A wheeled two-armed robot tips forward when its arms reach out. We need a piece at each rear corner of the base that carries the deck and also works as ballast: at least 4 kg a side, its centre 400 mm or more behind the front castors' contact line at y = -207.

Datum: floor under the drive axle, y to the rear, x outward. The chassis plate's top is at z = 122 and the deck's underside at z = 244. Under your piece the plate is cut away ahead of y = 258 for the rear castor. Its carrier swings up to z = 118 there.

Free room is x = 100 (battery) to 169 (loudspeaker), and y = 180 to 295. The deck is 6 mm plate, the chassis plate 12 mm. Indoors, dry. 400 a year.

The room is small and mass is wanted, so this is steel. A block of 50 x 100 mm, 122 mm high, weighs 5.0 x 10.0 x 12.2 x 7.85 / 1000 = 4.8 kg. In aluminium it would be 1.6 kg.

It is a length of bright flat bar, sawn, drilled, tapped and powder coated. The bar already has its width and thickness, so only the two ends are cut.

Its centre stands at x = 141, y = 242, which is 449 mm behind the castor line. That leaves 16 mm to the battery and 3 mm to the loudspeaker. Only the rear 34 mm rest on the chassis plate, so both lower M8 threads sit 35 mm behind the centre, where there is plate under them. The upper two are on the centreline, 30 mm ahead and 28 mm behind, and tie the front half to the deck. All four are 16 mm deep, twice the screw's diameter.

The part in CadQuery (millimetres):

```python
"""Rear post. x and y count from its own centre, which stands at x = 141, y = 242 in the robot; z counts from the floor."""

import cadquery as cq

PITCH = {2: 0.4, 2.5: 0.45, 3: 0.5, 4: 0.7, 5: 0.8, 6: 1, 8: 1.25, 10: 1.5, 16: 1}
TAP_DRILL = {2: 1.6, 2.5: 2.05, 3: 2.5, 4: 3.3, 5: 4.2, 6: 5, 8: 6.8, 10: 8.5}
DECK_LOW = 244
CHASSIS_LOW = 110
CHASSIS_THICK = 12
CHASSIS_TOP = CHASSIS_LOW + CHASSIS_THICK
REAR_POST = (50, 100)


def tapped(at, along, d, depth):
    """Cutter for a blind tapped hole; along is 1 for up, -1 for down.

    Threads are plain at the major diameter; blind holes end in the drill's point.
    """
    r = d / 2
    core, floor = TAP_DRILL[d] / 2, depth + 2 * PITCH[d]
    section = [(0, -0.5), (r, -0.5), (r, depth), (core, depth), (core, floor), (0, floor + 0.6 * core)]
    plane = cq.Plane(origin=at, xDir=(1, 0, 0), normal=(0, -along, 0))
    return cq.Workplane(plane).polyline(section).close().revolve(360, (0, 0), (0, 1))


thick = DECK_LOW - CHASSIS_TOP

result = cq.Workplane("XY", origin=(0, 0, CHASSIS_TOP)).box(*REAR_POST, thick, centered=(True, True, False))

# Chassis screws from below
for x in (-14, 14):
    result = result.cut(tapped((x, 35, CHASSIS_TOP), 1, 8, 16))

# Deck screws from above
for y in (-30, 28):
    result = result.cut(tapped((0, y, DECK_LOW), -1, 8, 16))
```
